The rear bearing of a servo motor sets the gap of its encoder, so its outer ring must never shift. Your part holds that ring in its seat from behind.

The ring is 35 mm outside, and its flat face runs in to 30 mm. It stands 0.2 mm proud of the machined pad round it, or as little as 0.08 mm with a narrow bearing. The pad is 49 mm across, and another part fits closely round its edge. It has three M3 threads, equally spaced on a 41 mm circle. Inside, the inner ring and a retaining ring turn with the shaft and sweep 21.5 mm.

The shaft pushes rearward with up to 273 N: 147 N of outside thrust and 126 N from a preload spring. 50,000 a year.

The bearing may stand proud by anything from 0.08 to 0.2 mm, and a rigid ring would never reach the pad: the screws' whole pull would go into the bearing. I make the plate a spring: its three screws dish it until it lands on the pad, and what it is bent by presses on the bearing. I aim for 500 N or more against the 273 N of thrust, to be confirmed on the narrowest bearing.

It is C45, 1.5 mm thick, blanked soft and then hardened to spring temper, so that it does not take a set. The bore is 30 mm: it covers the ring's whole 2.5 mm face and stays over 4 mm clear of the turning parts. The outside is 48 mm, inside the edge of the pad. Holes of 3.4 mm leave 1.8 mm of metal outside them. Both faces are alike, so it cannot be fitted wrong way up.

CAD program (CadQuery, mm):

```python
"""Clamp plate. A hardened spring plate: it is to hold the rear bearing's outer ring in its seat with 500 N or more"""

import math
import cadquery as cq

M3_CLEAR = 3.4
CLAMP_ID = 30
CLAMP_OD = 48
CLAMP_T = 1.5
CLAMP_PCD = 41


def polar(radius, angle):
    return radius * math.cos(math.radians(angle)), radius * math.sin(math.radians(angle))


def thirds(pcd):
    return [polar(pcd / 2, 90 + 120 * k) for k in range(3)]


# Its screws dish it until it lands on the pad; it is drawn flat
plate = (
    cq.Workplane("XY")
    .circle(CLAMP_OD / 2)
    .circle(CLAMP_ID / 2)
    .pushPoints(thirds(CLAMP_PCD))
    .circle(M3_CLEAR / 2)
    .extrude(CLAMP_T)
)

result = plate
```
